Sweat must not get past a push key into the electronics of a body-worn pod, and something must push the key back after each press. Take the key's axis as the datum. Its flange, 12.9 x 3.9 mm, lies level at rest with the top of a surrounding collar, about 17.9 x 8.9 outside and 15.1 x 6.1 inside; all are round-ended and share one long axis. A shoulder of 7 x 3.2 mm rises from the flange, and a fixed plate lies 2.2 mm above the collar. The key moves 0.6 mm toward that plate. Two posts leave 20.5 mm along the long axis. 2,000 pods a year have one such key each.

One piece can seal and act as the spring if it is soft enough to follow the key. I use closed-cell foam with adhesive, which does not soak up sweat.

It is 3 mm thick in a 2.2 mm gap, so it is always squeezed by 0.8 mm and presses on both the collar and the flange. A full press takes the part over the flange to 1.4 mm of squeeze, just under half its thickness.

The outside, 18 by 9 mm, covers the collar's whole rim and fits between the posts. The foam bridges about 1 mm between flange and collar. Its slot is 6.8 by 3.0 mm, 0.2 less than the shoulder each way, so it grips there. The narrowest web is 3 mm, enough for a steel-rule die.

The part in build123d (millimetres):

```python
"""Key seal."""

import math
from build123d import *

PLAY = 0.1  # the corner radius is so much less than half the width, which leaves a short straight at each end
KEY_SHOULDER_L = 7
KEY_SHOULDER_W = 3.2
SEAL_L = 18
SEAL_W = 9
SEAL_T = 3
SEAL_GRIP = 0.2


def arcs(corners):
    """Start, middle and end of the arc at each corner."""
    points = [Vector(x, y) for x, y, _ in corners]
    found = []
    for k, point in enumerate(points):
        back, on = (points[k - 1] - point).normalized(), (points[(k + 1) % len(points)] - point).normalized()
        half, r = math.radians(back.get_angle(on)) / 2, corners[k][2]
        found.append((point + back * (r / math.tan(half)), point + (back + on).normalized() * (r / math.sin(half) - r), point + on * (r / math.tan(half))))
    return found


def outline(corners, z=0):
    """A sketch of straight sides and round corners at height z."""
    bends = arcs(corners)
    with BuildSketch(Plane.XY.offset(z)) as sketch:
        with BuildLine():
            for bend, following in zip(bends, bends[1:] + bends[:1]):
                ThreePointArc(*bend)
                Line(bend[2], following[0])
        make_face()
    return sketch.sketch


def board_corners(length, width, radius):
    return [(-width / 2, -length / 2, radius), (width / 2, -length / 2, radius), (width / 2, length / 2, radius), (-width / 2, length / 2, radius)]


SEAL = board_corners(SEAL_L, SEAL_W, SEAL_W / 2 - PLAY)

with BuildPart() as seal:
    extrude(outline(SEAL), amount=SEAL_T)
    with BuildSketch():
        SlotOverall(KEY_SHOULDER_L - SEAL_GRIP, KEY_SHOULDER_W - SEAL_GRIP, rotation=90)
    extrude(amount=SEAL_T, mode=Mode.SUBTRACT)

result = seal.part
```
